A hand-held blender's trigger swings 9.5° on a 4 mm dowel between bosses 12.4 mm apart; places are in mm from that axis, "behind" meaning into the grip. It fills a window 12.6 wide, 7 to 52 below, rests on a rib 10 below and 24.5 to 29.5 behind, is returned by a 7 mm spring 16 behind, 17.5 long under a roof 14.7 above, and when pulled must press a switch plunger (tip 1.05 behind, 18.5 below) in by 2 and meet a stop beside it, 3.3 behind. Locked, two lugs 4.2 apart, 29 to 32 behind and 2.5 below, must hold it against 100 N at its foot; at full pull a 4 mm barb, 10 behind and 44.5 below, comes in sideways and its 3 mm neck, 3.6 to 6.4 past mid-plane, must hook it as it eases to 8.3°. Wet hands, steam; 4,000 a year.

The 100 N squeeze settles the material. At the foot, 47 mm below the pivot, it puts 100 × 47/31 = 152 N on the finger under the lugs, so I mould the trigger in flame-retardant PA6-GF30.

The arm is an I-beam with a 3.4 mm web, which passes between the lugs, and a 9 mm wide finger across its end, which they catch. A cone on top centres the spring.

The pad is hollow from its back, formed by one slide. Its flanks stay closed, so at every angle the gap on either side of it stays at 0.3 mm; above and below it the gaps are wider.

A 19 mm wide heel meets both plunger and stop. It moves 18.5 × tan 9.5° = 3.1 mm at the plunger: 1.05 mm of gap, then 2.05 mm of press.

One flank runs on behind as a 2 mm fin with a 5 mm eye. At full pull the eye is in line with the barb. At 8.3° it has shifted 0.95 mm, and the barb overlaps its edge by about 0.45 mm.

The model, in FreeCAD:

```python
"""Trigger. A hollow pad with closed flanks, a heel for switch and stop, an arm with the spring's seat and the finger that the lock button blocks, and the fin that the run button's barb hooks. The pivot's axis runs along y through x = 27, z = 252; z is up, behind is toward -x, and the barb comes from +y."""

import math
import FreeCAD as App
import Part
from FreeCAD import Vector

DRAFT = 0.5
REACH = 70  # long enough to run past the trigger's hollow at both ends
LOCK_X = -5
FINGER_WIDE, FINGER_LONG, FINGER_T = 9, 2.7, 2.4
PIVOT = (27, 252)
PIN_D = 4
PULL = 9.5
TRIGGER_WIDE, TRIGGER_WEB, TRIGGER_LONG, ARM_TOP, ARM_LOW = 12, 3.4, 50.5, 249.2, 242
BEAM_X, BEAM_FLANGE, PAD_T, HOLLOW_TOP = 4.5, 2.4, 3, 241  # from BEAM_X toward the pivot the arm is an I-beam; the pad is hollow from its back
PAD, TRIGGER_BACK = (13.5, 16.5, 18), 3  # out from the pivot: top, middle and foot of the pad, which stays proud of the grip, and its back
HEEL_Z = 232.8
HEEL_WIDE = 19
HEEL_HIGH = 3.4
HEEL_T = 3.5
WINDOW = (200, 245)  # the trigger's opening
RUN_AT = (17, 207.5)
FIN_T = 2
FIN_HIGH = 8.4
EYE_D = 5
SPRING_D = 7
SPRING_X = 11
STIFF_WIRE = 0.8


def tan(degrees):
    return math.tan(math.radians(degrees))


def at(x, z, y=0):
    return Vector(x, y, z)


def polygon(corners, y=0):
    """A closed wire across y from its corners (x, z)."""
    points = [at(px, pz, y) for px, pz in corners]
    return Part.makePolygon(points + points[:1])


def rectangle(x, z, wide, high):
    return polygon([(x, z), (x + wide, z), (x + wide, z + high), (x, z + high)])


def drafted(outline, reach, draft):
    """A prism along y from a wire that lies across y; it narrows with sharp corners."""
    end = outline.makeOffset2D(-abs(reach) * tan(draft), join=2).Wires[0]
    return Part.makeLoft([outline, end.translated(Vector(0, reach, 0))], True)


def both_sides(shape):
    """The shape and its mirror image across y = 0, in one."""
    return shape.fuse(shape.mirror(Vector(0, 0, 0), Vector(0, 1, 0)))


def meet_boss(start, end):
    """The point where the line from start toward end meets the boss round the pin."""
    start = at(*start)
    way = at(*end) - start
    way.normalize()
    to_pin = at(*PIVOT) - start
    along = to_pin.dot(way)
    chord = math.sqrt((PIN_D + 0.2) ** 2 - to_pin.Length ** 2 + along ** 2)
    return start + way * (along - chord)


def between_flanks(*outlines):
    """Prisms from their corners (x, z), as wide as the trigger's hollow and drafted toward its back."""
    middle, spread = TRIGGER_WIDE / 2 - FIN_T, REACH * tan(DRAFT)
    start, end = RUN_AT[0] - REACH, RUN_AT[0] + REACH
    flanks = Part.Face(Part.makePolygon([
        Vector(start, -middle - spread, 0),
        Vector(end, -middle + spread, 0),
        Vector(end, middle - spread, 0),
        Vector(start, middle + spread, 0),
        Vector(start, -middle - spread, 0),
    ])).extrude(Vector(0, 0, 2 * PIVOT[1]))
    return [
        Part.Face(polygon(outline, -TRIGGER_WIDE)).extrude(Vector(0, 2 * TRIGGER_WIDE, 0)).common(flanks)
        for outline in outlines
    ]


def trigger_hollow():
    """Two pockets, above and below the heel, which open to the inside of the grip only."""
    x, z = PIVOT
    top, middle, tip = (x + out - PAD_T for out in PAD)
    low, high, foot, back = HEEL_Z - 1, HEEL_Z - 1 + HEEL_HIGH, z - TRIGGER_LONG, x + TRIGGER_BACK
    return between_flanks([(x - 3, HOLLOW_TOP), (x - 3, high - 0.1), (top + 1.3, high + 0.3), (top + 0.5, HOLLOW_TOP - 0.3)],
                          [(BEAM_X, low + 0.4), (BEAM_X, foot), (back - 1, foot), (back - 1, foot + 2.3), (tip - 1, foot + 4.8), (tip - 0.3, foot + 6.5),
                           (middle, z - TRIGGER_LONG / 2), (middle - 0.6, low - 0.3)])


x, z = PIVOT
pin = at(x, z)
half, back, heel, shelf, under = TRIGGER_WIDE / 2, x + TRIGGER_BACK, HEEL_Z - 1, WINDOW[1] - 0.6, ARM_LOW + BEAM_FLANGE
foot = [at(x + out, z - math.sqrt(TRIGGER_LONG ** 2 - out ** 2)) for out in (PAD[2], PAD[2] / 2, TRIGGER_BACK)]
pad = [at(x + PAD[0], shelf), at(x + PAD[1], z - TRIGGER_LONG / 2), foot[0]]
eye = App.Placement(Vector(0, 0, 0), App.Rotation(Vector(0, -1, 0), PULL), pin).multVec(at(*RUN_AT))

# the round between the pad's front and its foot
toe_r = 4
front = Part.Arc(*pad).toShape().Curve
front_r, foot_r = front.Radius - toe_r, TRIGGER_LONG - toe_r
way = pin - front.Center
apart = way.Length
way.normalize()
along = (front_r ** 2 - foot_r ** 2 + apart ** 2) / (2 * apart)
toe = front.Center + way * along + at(way.z, -way.x) * math.sqrt(front_r ** 2 - along ** 2)
to_front = (toe - front.Center) * (toe_r / front_r)
to_foot = (toe - pin) * (toe_r / foot_r)
to_middle = to_front + to_foot
to_middle.normalize()

# the round between the pad's back and the arm
arm_r = 3
arm_middle = at(x - arm_r + arm_r * math.sqrt(0.5), ARM_LOW - arm_r + arm_r * math.sqrt(0.5))

boss_back = meet_boss((SPRING_X + 5, ARM_TOP), (x - 1, z + 3.5))
boss_front = meet_boss((x + 6, shelf), (x + 3.7, z))

grip_side = Part.Wire([
    Part.Arc(pad[0], pad[1], toe + to_front).toShape(),
    Part.Arc(toe + to_front, toe + to_middle * toe_r, toe + to_foot).toShape(),
    Part.Arc(toe + to_foot, foot[1], foot[2]).toShape(),
    *Part.makePolygon([foot[2], at(back, heel - 3), at(x, heel), at(x, ARM_LOW - arm_r)]).Edges,
    Part.Arc(at(x, ARM_LOW - arm_r), arm_middle, at(x - arm_r, ARM_LOW)).toShape(),
    *Part.makePolygon([at(x - arm_r, ARM_LOW), at(BEAM_X, ARM_LOW), at(BEAM_X, ARM_TOP), at(SPRING_X + 5, ARM_TOP), boss_back]).Edges,
    Part.Arc(boss_back, at(x, z + PIN_D + 0.2), boss_front).toShape(),
    *Part.makePolygon([boss_front, at(x + 6, shelf), pad[0]]).Edges,
])

trigger = both_sides(drafted(grip_side, half, 1))
trigger = trigger.makeFillet(3, [
    e for e in trigger.Edges
    if e.CenterOfMass.x > x + PAD[0] and abs(e.CenterOfMass.y) > half - 0.1
])

for side in (-1, 1):
    for outline in (
        [(BEAM_X - 1, under), (x - 8, under), (x - 4.5, z - 2.5), (x - 5, z - 1.5), (SPRING_X + 5.8, ARM_TOP - BEAM_FLANGE), (BEAM_X - 1, ARM_TOP - BEAM_FLANGE)],
        [(x - 3, under), (x + 3, under), (x + 2, z - 4.8), (x - 1.8, z - 4.8)],
    ):
        pocket = polygon(outline, side * half)
        trigger = trigger.cut(drafted(pocket, side * (TRIGGER_WEB / 2 - half), 1))

web = Part.Face(polygon(
    [(LOCK_X, ARM_TOP), (LOCK_X, ARM_TOP - FINGER_T), (LOCK_X + 3, ARM_LOW), (BEAM_X + 1, ARM_LOW), (BEAM_X + 1, ARM_TOP)],
    -TRIGGER_WEB / 2,
)).extrude(Vector(0, TRIGGER_WEB, 0))

fin = Part.makeBox(
    back - RUN_AT[0] + 5, FIN_T + 0.5, FIN_HIGH,
    Vector(RUN_AT[0] - 1.5, -half, eye.z - FIN_HIGH / 2),
)
fin = fin.makeFillet(3, [e for e in fin.Edges if abs(e.tangentAt(e.FirstParameter).y) > 0.9])
fin = fin.cut(Part.makeCylinder(EYE_D / 2, FIN_T + 0.5, Vector(eye.x, -half, eye.z), Vector(0, 1, 0)))

finger_side = rectangle(LOCK_X, ARM_TOP - FINGER_T, FINGER_LONG, FINGER_T)
finger = both_sides(drafted(finger_side, FINGER_WIDE / 2, DRAFT))

heel_side = rectangle(x, heel, HEEL_T, HEEL_HIGH)
heel_bar = both_sides(drafted(heel_side, HEEL_WIDE / 2, DRAFT))

trigger = trigger.fuse(web).fuse(fin).fuse(finger).fuse(heel_bar)
for pocket in trigger_hollow():
    trigger = trigger.cut(pocket)

# a rib from the heel to the arm
rib_high, rib_long = ARM_LOW - heel - 1, PAD[0] - 1
spread = 2 * rib_long * tan(DRAFT)
rib_ends = []
for out, more in ((0, 0), (rib_long, spread)):
    wide, high = (BEAM_FLANGE + more) / 2, (rib_high + more) / 2
    middle = heel + 1 + rib_high / 2
    rib_ends.append(Part.makePolygon([
        Vector(x + out, -wide, middle - high),
        Vector(x + out, wide, middle - high),
        Vector(x + out, wide, middle + high),
        Vector(x + out, -wide, middle + high),
        Vector(x + out, -wide, middle - high),
    ]))
rib = Part.makeLoft(rib_ends, True)

seat = Part.makeCone(SPRING_D / 2 - STIFF_WIRE - 0.3, 1.2, 3.5, Vector(SPRING_X, 0, ARM_TOP - 0.5))
pin_hole = Part.makeCylinder(PIN_D / 2 + 0.1, 2 * TRIGGER_WIDE, Vector(x, -TRIGGER_WIDE, z), Vector(0, 1, 0))

result = trigger.fuse(rib).fuse(seat).cut(pin_hole).removeSplitter()
Part.show(result)
```
